A breaker's motor must not start while the flap over its hand-lever spindle is open. A micro switch senses the flap, and needs a bracket on the motor plate. Depths are from the plate's front face, heights from the spindle's axis.

- Switch: body 20 x 11.5 x 6.4 mm, lying flat; two M2 screws 9.5 mm apart, 10 mm behind the plunger's free nose.
- That nose belongs 66 mm out and 14 mm below the axis. The closed flap presses it in by 1 mm of its 1.6 mm travel, with a light push.
- The flap sits on a folded sheet cover, whose depth varies from unit to unit. The cover's inner face is 63.5 mm out.
- Plate: two M4 threads, 27 and 37 mm below the axis.
- Keep clear of a 28 mm bearing housing round the spindle, 34 mm long, and of the motor, 15.5 mm to the left.
- 2,000 a year, for dry indoor use.

Once the flap has pressed the plunger by 1 mm, only 0.6 mm of travel is left. A folded cover can easily be further out than that, so the switch must be adjustable. Its two M2 screws sit in slots 2.2 mm wide that let it move 1.5 mm either way.

The rest is an angle with a single bend. A tongue as wide as the switch, 20 mm, reaches 61 mm out from the motor plate and stops 2.5 mm short of the cover. Its upper face lies 17.2 mm below the spindle's axis. That puts the plunger at its height and passes 3.2 mm under the bearing housing. The leg is folded downwards, away from the housing, and has two 4.5 mm holes for the M4 screws.

I use 2 mm galvanised sheet, laser-cut and folded. The load is light, and indoors the zinc on the sheet is protection enough without a further coating.

CAD program (build123d, mm):

```python
"""Feeler bracket."""

from functools import cache
from math import acos, atan2, cos, degrees, dist, radians, sin
from build123d import *

SHEET = 2
LEVER_AT = (164, 856)
COVER_Y = 164
MOTOR_PLATE_Y = 235
MOTOR_PLATE_T = 6
MOTOR_FACE = MOTOR_PLATE_Y - MOTOR_PLATE_T
SWITCH_T = 6.4
SWITCH_SCREWS = [(-4.75, -10), (4.75, -10)]
SWITCH_PRESS = 1
FLAP_FEELER, FEELER_SCREWS = (LEVER_AT[0], LEVER_AT[1] - 14), (829, 819)  # the switch under the breaker's closing flap
UP = (0, 0, 1)
CUT = Mode.SUBTRACT
CLEAR = {3: 3.4, 4: 4.5, 5: 5.5, 6: 6.6, 8: 9, 10: 11}


def polar(r, angle, about=(0, 0)):
    return about[0] + r * cos(radians(angle)), about[1] + r * sin(radians(angle))


def heading(a, b):
    return degrees(atan2(b[1] - a[1], b[0] - a[0]))


def seat(x, y, z, way=UP, turn=0):
    """A place whose z axis points the given way."""
    return Plane((x, y, z), (0, 1, 0) if way[0] else (1, 0, 0), way).location * Rot(0, 0, turn)


def raised(sketch, z0, z1, on=Plane.XY, mode=Mode.ADD, draft=0):
    """A sketch extruded from z0 to z1 above a plane."""
    extrude(on.offset(z0) * sketch, abs(z1 - z0), dir=on.z_dir * (1 if z1 > z0 else -1), taper=draft, mode=mode)


def rounds(d, z0, z1, at=((0, 0),), on=Plane.XY, mode=Mode.ADD):
    with Locations(*(on.location * Pos(x, y, (z0 + z1) / 2) for x, y in at)):
        Cylinder(d / 2, abs(z1 - z0), mode=mode)


def holes(d, z0, z1, at=((0, 0),), on=Plane.XY):
    rounds(d, z0, z1, at, on, CUT)


def flange(a, b, t, straight, angle=90, on=Plane.XY, wider=0):
    """Folds a sheet that lies from 0 to t above a plane, beyond the left of a to b. Gives the flange's own plane."""
    start, end = on.from_local_coords(a), on.from_local_coords(b)
    edge, wide = Plane(start, end - start, on.z_dir), dist(a, b)
    axis = Axis(edge.from_local_coords((0, 0, 2 * t if angle > 0 else -t)), edge.x_dir * (1 if angle > 0 else -1))
    revolve(edge * (Plane.XZ * oblong((0, wide), (0, t))), axis, abs(angle))
    origin = axis.position + (start - axis.position).rotate(Axis((0, 0, 0), axis.direction), abs(angle))
    leg = Plane(origin, edge.x_dir, edge.z_dir.rotate(Axis((0, 0, 0), axis.direction), abs(angle)))
    raised(oblong((-wider, wide + wider), (0, straight)), 0, t, leg)
    return leg


def outline(points, r=0):
    """A polygon with all corners rounded by r; a third number rounds that corner alone."""
    corners = [p[:2] for p in points]
    area = sum(a[0] * b[1] - b[0] * a[1] for a, b in zip(corners, corners[1:] + corners[:1]))
    with BuildSketch() as s:
        Polygon(*(corners if area > 0 else corners[::-1]), align=None)
        if r:
            fillet(s.vertices(), r)
        for x, y, radius in (p for p in points if len(p) > 2):
            fillet(s.vertices().sort_by_distance((x, y, 0))[0], radius)
    return s.sketch


def oblong(x, y, r=0):
    return outline([(x[0], y[0]), (x[1], y[0]), (x[1], y[1]), (x[0], y[1])], r)


def bar(a, ra, b, rb):
    """Two round ends and the tangents between them."""
    way, lean = heading(a, b), degrees(acos((ra - rb) / dist(a, b)))
    with BuildSketch() as s:
        add(outline([polar(ra, way - lean, a), polar(rb, way - lean, b), polar(rb, way + lean, b), polar(ra, way + lean, a)]))
        for centre, r in ((a, ra), (b, rb)):
            with Locations(centre):
                Circle(r)
    return s.sketch


ALONG_Y = Plane.ZX  # sketches in (z, x), heights along +y
FEELER_SEAT = seat(FLAP_FEELER[0], COVER_Y - SWITCH_PRESS, FLAP_FEELER[1] - SWITCH_T / 2, UP, 180)


@cache
def make_feeler_bracket():
    """Holds the switch that cuts the motor off while the flap is open for the lever. Drawn with y = 0 at the switch's free nose,
    the motor plate at y = -66, and z = 0 on the tongue's lower face, 19.2 below the spindle's axis."""
    t, top = SHEET, FEELER_SEAT.position.Z
    foot = FEELER_SEAT.position.Y - MOTOR_FACE
    with BuildPart() as p:
        raised(outline([(-10, foot + 2 * t), (10, foot + 2 * t), (10, -5, 2), (-10, -5, 2)]), 0, t)
        flange((10, foot + 2 * t), (-10, foot + 2 * t), t, 22, -90)
        for x, y in SWITCH_SCREWS:  # slots, to set the switch to the flap
            raised(bar((x, y - 1.5), 1.1, (x, y + 1.5), 1.1), 0, t, mode=CUT)
        holes(CLEAR[4], foot, foot + t, [(z - top + t, 0) for z in FEELER_SCREWS], ALONG_Y)
    return p.part


result = make_feeler_bracket()
```
